The fixed body of a microscope objective, 600 a year, screws into an RMS nosepiece (20.32 mm x 36 per inch) and guides a 23.49 mm brass nose, true to the mount within 0.02 mm, at 5 to 40 °C. In mm forward of the mounting face, the nose's rear end rests at 5.1 and must stop at 3.1 under 50 N; its 3 mm guide screw head, at 11.3 and 270 degrees, must slide without turning, and three M1.6 grub screws enter it at 20.6, at 30, 150 and 270 degrees. Also fitted are a 26 x 0.5 stop ring from 31.1, a 29.5 x 0.5 collar seated at 33.1, a sleeve of 26.8 bore from 3.1 to 29.3 with an M1.6 screw at 15.6 and 90 degrees, and a 17.5 x 0.5 rear stop, seated at -3.7, whose 16.2 mm spring pushes the nose forward.

Four fine threads and a close slide on one axis, 600 times a year, suit turning from free-cutting brass. Brass also expands with the nose, so the 0.01 mm of play in the 23.5 mm bore holds over the temperature range.

The bore is honed. A 23.8 mm undercut, 2.5 mm long, lets the hone run out before the floor. That floor is the crash stop. It lies 3.1 mm ahead of the mounting shoulder, so the 50 N goes straight into the nosepiece and not through the slotted wall, which is only 1 mm thick.

The slot is 3.2 mm wide and 6.2 mm long. A 3 mm head moving 2 mm leaves (6.2 − 3 − 2) / 2 = 0.6 mm at each end, so the screw never takes the blow. Holes of 2.2 mm pass the grub screws.

A relief 1.1 mm wide ends the mounting thread, so the shoulder seats flat. Two lands of 26.74 mm carry the sleeve.

The part in build123d (millimetres):

```python
"""Main barrel, with its origin on its own rear face, 3.7 behind the mounting face.

Names that end in _Z are heights above the rear face of the fitted rear stop, 1.2 further back; there the mounting face is at 4.9.
"""

from build123d import *

EDGE = 0.2  # edge break; it clears the corner radius that the lathe leaves in the mating piece
LEAD = 0.3  # lead-in of fine threads and close fits
RELIEF_W = 0.9
RELIEF_IN = 0.2
STROKE = 2  # the nose gives way so far
RMS_D = 20.24
RMS_RELIEF_D = 19.2
RMS_RELIEF_W = 1.1
SHOULDER_D, SHOULDER_Z = 24, 4.9
RMS_END_Z = SHOULDER_Z - RMS_RELIEF_W
BARREL_Z, NECK_Z, SHOULDER_EDGE = 1.2, 6.8, 0.4
GUIDE_D = 23.5
FLOOR_Z = 8
UNDERCUT_D, UNDERCUT_W = 23.8, 2.5  # at its floor, for the hone to run out in
HEAD_D, HEAD_Z = 29.5, 38  # thread and seat of the collar
PARFOCAL_D, RECESS_Z = 26, 35.4  # thread of the parfocal ring
ACCESS_D = 2.2  # holes under the sleeve, through which the centring screws are set
STOP_D, STOP_THREAD_Z, WELL_D = 17.5, 4.6, 17  # thread of the rear stop and the spring's well
SLOT_W, SLOT_OVERRUN, GUIDE_SCREW_Z = 3.2, 0.5, 16.2  # slot that keeps the nose from turning
BARREL_WAIST = 25.5, 11, 7.5  # diameter, height and width between the lands that carry the sleeve
SLEEVE_Z = 8
SLEEVE_BORE_D = 26.8
SLEEVE_PLAY = 0.06
SIDE_SCREW_Z = 20.5
COLLAR_Z = 34.4
DOUBLET_CELL_Z = 29
TRIPLET_CELL_Z = 22
CENTRING_Z, CENTRING_ANGLES = (DOUBLET_CELL_Z + TRIPLET_CELL_Z) / 2, (30, 150, 270)
SCREW_D = 1.6


def section(base, *corners):
    """Half section through corners (diameter, height) or (diameter, height, chamfer), with its origin at height base."""
    with BuildSketch() as sketch:
        Polygon(*[(d / 2, z - base) for d, z, *_ in corners], align=None)
        for d, z, *size in corners:
            if size:
                chamfer(sketch.vertices().sort_by_distance((d / 2, z - base, 0))[0], size[0])
    return Plane.XZ * sketch.sketch


def groove(d_from, d_to, z, width):
    """Corners of a square groove, upward from height z."""
    return (d_from, z), (d_to, z), (d_to, z + width), (d_from, z + width)


def relief(d, step, shoulder, way):
    """Corners of a thread relief, from the shoulder to the thread, which lies above it (way 1) or below it (way -1)."""
    return (d + step, shoulder), (d + step, shoulder + way * RELIEF_W), (d, shoulder + way * RELIEF_W)


def radial(angle, r, z):
    """A place at radius r whose z axis points away from the optical axis."""
    return Rot(0, 0, angle) * Pos(r, 0, z) * Rot(0, 90, 0)


body_d = SLEEVE_BORE_D - SLEEVE_PLAY
with BuildPart() as barrel:
    revolve(section(
        BARREL_Z, (STOP_D, BARREL_Z), (RMS_D, BARREL_Z, LEAD), (RMS_D, RMS_END_Z), (RMS_RELIEF_D, RMS_END_Z), (RMS_RELIEF_D, SHOULDER_Z),
        (SHOULDER_D, SHOULDER_Z, SHOULDER_EDGE), (SHOULDER_D, NECK_Z), (body_d, SLEEVE_Z), *groove(body_d, *BARREL_WAIST), (body_d, COLLAR_Z),
        (HEAD_D, COLLAR_Z, EDGE), (HEAD_D, HEAD_Z, LEAD), (PARFOCAL_D, HEAD_Z), *relief(PARFOCAL_D, RELIEF_IN, RECESS_Z, 1)[::-1],
        (GUIDE_D, RECESS_Z, LEAD), (GUIDE_D, FLOOR_Z + UNDERCUT_W), (UNDERCUT_D, FLOOR_Z + UNDERCUT_W), (UNDERCUT_D, FLOOR_Z),
        (WELL_D, FLOOR_Z, EDGE), (WELL_D, STOP_THREAD_Z), (STOP_D, STOP_THREAD_Z)), Axis.Z)
    with BuildSketch(Plane.XZ):
        with Locations((0, GUIDE_SCREW_Z - STROKE / 2 - BARREL_Z)):
            SlotCenterToCenter(STROKE + 2 * SLOT_OVERRUN, SLOT_W, rotation=90)
    extrude(amount=body_d, mode=Mode.SUBTRACT)
    with Locations(radial(90, body_d / 2, SIDE_SCREW_Z - BARREL_Z)):
        Hole(SCREW_D / 2, body_d / 4)
    with Locations(*[radial(a, body_d / 2, CENTRING_Z - BARREL_Z) for a in CENTRING_ANGLES]):
        Hole(ACCESS_D / 2, body_d / 4)

result = barrel.part
```
